A three-phase transformer core needs its middle leg, which stands between two yokes and carries the flux of the middle coil. All sizes are from the leg's centre.

- At 4.615 V a turn and 60 Hz, the flux density must stay below 1.5 T.
- Wedges around the leg leave a space 95 mm wide and 130 mm deep inside the coil. No sheet may stand out into it.
- Each yoke has a 90° vee, 47.5 mm deep, whose bottom lies 262.5 mm above or below the centre.
- The yokes are stacked in 60 books. From book to book the vee moves sideways by −6, 0 and +6 mm in turn. At any depth, the upper vee moves the opposite way to the lower one.
- Joints must be close, as gaps add to the magnetising current and the hum.
- The core runs continuously in dry rooms up to 40 °C. 600 legs are needed a year.

The vees move sideways but the leg can't, because the coil's wedges lie against it. So the leg stays straight and only its points move.

Each sheet is 95 mm wide and 525 mm from point to point, with 45° cuts that lie along the vee. In one book out of three the points are central. In the others they are 6 mm off centre, one way at the top and the other way at the bottom. Turning such a sheet over gives the opposite offset, so two sheared outlines serve all three positions. Each book bridges its neighbours' joints.

The sides of every sheet stay 430 mm long.

The stack has 416 coated sheets of 0.3 mm, thin enough to limit eddy currents. That is 416 × 0.3 × 95 = 11,860 mm² of iron, at 4.615 / (4.44 × 60 × 0.01186) = 1.46 T. The steel is grain-oriented, with its grain along the leg, and the slanting joints let the flux turn into the yokes with little travel across it.

The part in CadQuery (millimetres):

```python
"""Centre leg. Its points are sheared off centre, to follow the yokes' vees."""

import cadquery as cq

LEG_W = 95
STACK = 130
WINDOW_H = 430
BOOKS, LAP_STEPS = 60, (-6, 0, 6)  # step lap: from one book of about seven sheets to the next the points move sideways in turn, so that each book bridges its neighbours' joints


def make_stack(sheet):
    """Books of sheets, whose corners follow from the step of the lap."""
    book = STACK / BOOKS
    stack = cq.Workplane("XZ")
    for k in range(BOOKS):
        shift = LAP_STEPS[k % len(LAP_STEPS)]
        stack.add(
            cq.Workplane("XZ")
            .workplane(offset=k * book - STACK / 2)
            .polyline(sheet(shift))
            .close()
            .extrude(book)
        )
    return stack.combine()


half, end = LEG_W / 2, WINDOW_H / 2

result = make_stack(
    lambda shift: [
        (shift, -end - half),
        (half, -end - shift),
        (half, end - shift),
        (-shift, end + half),
        (-half, end + shift),
        (-half, shift - end),
    ]
)
```
